The roof of a rain and spray hood over the mast head and electronics of a boat-mounted lift. x is from the mast's mid-plane, y rearward from its middle, z up from the stowed sensor plate.
- Below it sits a 1.9 mm aluminium skirt, 220 wide outside, its back at y 162 and its sides starting at y 81. Its upper edge is at z 574. The two become one permanent piece, flush outside.
- Mast front face at y -65: M5 threads at x ±60, z 582.5.
- Parts inside reach z 597, and x ±92. The lift's slide bars and cable rails are among them, and can rise 3.5 further before they meet their hard stop.
- A cable entry at the front needs x ±43 free up to z 593. At the sides, from y -8 to 48, a cable loop, which rises with the rails, and its run into the mast need the space below z 589.
- Total height is limited to 670.
- 60 a year.

The skirt decides the material: the joint has to be welded and dressed, so the roof is the same 1.9 mm 5052-H32, and the finished hood is anodised as one.

It is one lasered blank with four flanges folded down at 2 mm inside radius. The top is at z 603, which leaves 4 mm over the tallest part inside, and 0.6 mm when the slide bars are at their hard stop. Where cables pass, the flanges are only a 9 mm lip, ending at z 594. From y 81 back they run down to z 574 and butt against the skirt. At the front, two tabs reach down beside the cable entry, with 5.5 mm holes for the mast's M5 screws.

The flanges stop 0.3 mm short of each other at the corners, in x and in y. That leaves a seam 0.4 mm wide for spray and still lets the press brake fold each side freely. Above the seam, though, the ends of the bends leave a hole about 3 mm wide and 3 mm high at each corner, and rain would get in there. So the four holes are filled with TIG weld over a copper backing when the skirt is joined, and dressed round like the bends before the hood is anodised. The filler is 5356, which anodises like the sheet. The program draws the roof as it is folded, before this weld.

The part in FreeCAD (millimetres):

```python
"""Hood top."""

import math

import FreeCAD as App
import Part
from FreeCAD import Vector

HOOD_T, HOOD_R = 1.9, 2
CLEAR = {3: 3.4, 4: 4.5, 5: 5.5, 6: 6.6}  # ISO 273 medium
FLANGE_Y = 65
TIE_X = 60
HOOD_SCREW_Z = 582.5
HOOD_X = 110
HOOD_BACK = 162
HOOD_TOP = 603
HOOD_LIP = 594
HOOD_FRONT = -FLANGE_Y - HOOD_T
HOOD_SEAM = 574  # a dressed butt weld: one blank this deep would strike the ram
HOOD_TAB_X, HOOD_TAB_SLOPE_X = 49, 71
SKIRT_Y = 81
SKIRT_CORNER = 18
FAR = 300


def xz(y):
    """Profile x along x, profile y along z."""
    return App.Placement(Vector(0, y, 0), App.Rotation(Vector(1, 0, 0), 90))


def yz(x):
    """Profile x along y, profile y along z."""
    return App.Placement(Vector(x, 0, 0), App.Rotation(Vector(1, 1, 1), 120))


def outline(corners, place):
    """A polygon on a plane; a third number rounds its corner."""
    points = [Vector(c[0], c[1], 0) for c in corners]
    starts, ends, arcs = [], [], []
    for i, c in enumerate(corners):
        p = points[i]
        start = end = p
        arc = None
        if len(c) > 2:
            r = c[2]
            a = (points[i - 1] - p).normalize()
            b = (points[(i + 1) % len(points)] - p).normalize()
            half_angle = a.getAngle(b) / 2
            start = p + a * (r / math.tan(half_angle))
            end = p + b * (r / math.tan(half_angle))
            middle = p + (a + b).normalize() * (r / math.sin(half_angle) - r)
            arc = Part.Arc(start, middle, end).toShape()
        starts.append(start)
        ends.append(end)
        arcs.append(arc)
    edges = []
    for i, arc in enumerate(arcs):
        edges.append(Part.LineSegment(ends[i - 1], starts[i]).toShape())
        if arc:
            edges.append(arc)
    face = Part.Face(Part.Wire(edges))
    face.Placement = place
    return face


def mirrored(half):
    """The corners of one half, then those of the other."""
    return [*half, *[(-c[0], *c[1:]) for c in reversed(half)]]


def folded(u0, u1, bottom, top, t, r, place):
    """The section of a sheet with a square fold down at each end."""
    return outline([
        (u0, bottom), (u0, top, r + t), (u1, top, r + t), (u1, bottom),
        (u1 - t, bottom), (u1 - t, top - t, r), (u0 + t, top - t, r), (u0 + t, bottom),
    ], place)


fold, gap = HOOD_T + HOOD_R, 0.3
x, front, back, z = HOOD_X - fold, HOOD_FRONT + fold, HOOD_BACK - fold, HOOD_TOP - fold
reach = HOOD_R - gap  # the flanges close the corners to a narrow seam; weld, not drawn, fills the holes above it

hood = folded(-HOOD_X, HOOD_X, z - 1, HOOD_TOP, HOOD_T, HOOD_R, xz(back)).extrude(Vector(0, front - back, 0))
parts = [folded(HOOD_FRONT, HOOD_BACK, z - 1, HOOD_TOP, HOOD_T, HOOD_R, yz(-x)).extrude(Vector(2 * x, 0, 0))]

side = [
    (front - reach, z - 1), (front - reach, HOOD_LIP), (SKIRT_Y, HOOD_LIP, SKIRT_CORNER),
    (SKIRT_Y, HOOD_SEAM), (back + reach, HOOD_SEAM), (back + reach, z - 1),
]
for place in (-HOOD_X, HOOD_X - HOOD_T):
    parts.append(outline(side, yz(place)).extrude(Vector(HOOD_T, 0, 0)))

half = [
    (x + reach, z - 1), (x + reach, HOOD_LIP - 1), (HOOD_TAB_SLOPE_X, HOOD_SEAM, 12),
    (HOOD_TAB_X, HOOD_SEAM, 7), (HOOD_TAB_X, HOOD_LIP, 6),
]
parts.append(outline(mirrored(half), xz(-FLANGE_Y)).extrude(Vector(0, -HOOD_T, 0)))
parts.append(Part.makeBox(2 * (x + reach), HOOD_T, z - 1 - HOOD_SEAM, Vector(-x - reach, HOOD_BACK - HOOD_T, HOOD_SEAM)))
hood = hood.multiFuse(parts).removeSplitter()

for s in (-1, 1):
    hood = hood.cut(Part.makeCylinder(CLEAR[5] / 2, FAR, Vector(s * TIE_X, 0, HOOD_SCREW_Z), Vector(0, -1, 0)))

result = hood
Part.show(result)
```
